- A lifting arm has four pivots, each with one of these: 240 a year.
- It holds the inner rings of two bearings apart on a pivot pin.
- Pin: 34.97 mm diameter.
- Bearings: 35 mm bore; the face of the inner ring reaches out to 44 mm on some pivots and 47 mm on others. Their outer rings sit against shoulders 70 mm apart.
- Around it: a housing bore of 64 mm that swings while the spacer stands still.
- Load: squeezed endwise by the pivot's screws, up to 50 kN.
- Enclosed, with some grease.

If this sleeve were shorter than the distance between the outer rings' shoulders, tightening the pivot would load the bearings sideways. Its length is therefore 70 mm, the same as that distance, with both ends faced square. Equal on paper isn't enough, because at a common ±0.3 mm the sleeve could still come out the shorter. It must be turned to 70 +0.05/0 mm, and the shoulders bored 70 0/-0.05 mm apart. The sleeve is then 0 to 0.1 mm the longer, at most 0.05 mm for each bearing, which their end play takes up.

The outside is 44 mm, the smaller of the two ring faces, so one size serves all four pivots and never touches a part that turns. It clears the housing by 10 mm. The 35.3 mm bore slips over the pin.

That leaves a wall of 4.35 mm, and 417 mm² at the end faces, whose edges are broken by 0.5 mm. Under 50 kN the stress there is 50,000 / 417 = 120 MPa, low for S355. I turn it from tube, which saves drilling a long hole, and black its surface: inside a greased housing it needs no more.

The part in OpenSCAD (millimetres):

```openscad
// Inner spacer.

$fn = 96;

BOSS_L = 104;
PIN_D = 35;
PIVOT_W = 17;
SPACER_D = 44;

// A turned sleeve, chamfered at both ends inside and out.
module sleeve(od, bore, length, edge = 0.5) {
    ri = bore / 2;
    ro = od / 2;
    rotate_extrude()
        polygon([
            [ri + edge, 0],
            [ro - edge, 0],
            [ro, edge],
            [ro, length - edge],
            [ro - edge, length],
            [ri + edge, length],
            [ri, length - edge],
            [ri, edge]
        ]);
}

sleeve(SPACER_D, PIN_D + 0.3, BOSS_L - 2 * PIVOT_W);
```
